On the outer end of a rover's wheel, this part keeps both the tyre and a bearing from sliding off, in sand and among rocks. It lies against the flat end of a nylon rim of 120 mm outside diameter, round which the rubber tyre sits flush, and is held with a 104 mm collar by four 3.5 mm tapping screws on a 94 mm circle; in the rim's end, also flush, lies a bearing whose turning outer ring spans 66.4 to 78 mm, while its inner ring and a 66 mm housing through the middle stand still. A sideways skid loads it with about 220 N, and four are needed a year.

One flat ring can do both jobs if it overlaps the tyre outside and the bearing's outer ring inside, without touching anything that stands still.

The outside diameter of 126 mm covers the first 3 mm of rubber all round. The bore of 74 mm covers 2 mm of the bearing's outer ring and keeps almost 4 mm from the fixed inner ring and housing, so that sand grains do not jam there.

The skid pushes at the ground, so the tyre leans on one side of the ring and the four screws do not share the 220 N evenly. If the nearest screw alone kept the ring from tilting about the rim's far edge, it would bear 220 × 121.5 / 107 = 250 N. On 6 mm of full thread in the nylon that is about 4 N/mm² of shear, which is little. The collar's edge backs the ring all round at a radius of 50 mm, and the rubber presses at about 61.5 mm, a lever of 11.5 mm. If only a quarter of the ring, 79 mm long at the collar's edge, takes the push, 220 × 11.5 = 2530 N mm bends a section of 79 × 2² / 6 = 53 mm³ with 48 N/mm², under a third of what 5052-H32 bears before it yields. So 2 mm of this sheet is enough, and it does not rust where paint would be scratched. The screw holes are 4 mm. The whole shape is flat and is laser-cut, then tumbled to take the edge off where it touches the rubber.

The part in CadQuery (millimetres):

```python
"""Tyre ring."""

import cadquery as cq

DISC_D = 126
DISC_T = 2
COLLAR_SCREW_R = 47

result = (
    cq.Workplane("XY")
    .circle(DISC_D / 2)
    .circle(74 / 2)
    .extrude(DISC_T)
    .cut(
        cq.Workplane("XY")
        .polarArray(COLLAR_SCREW_R, 45, 360, 4)
        .circle(4 / 2)
        .extrude(DISC_T)
    )
)
```
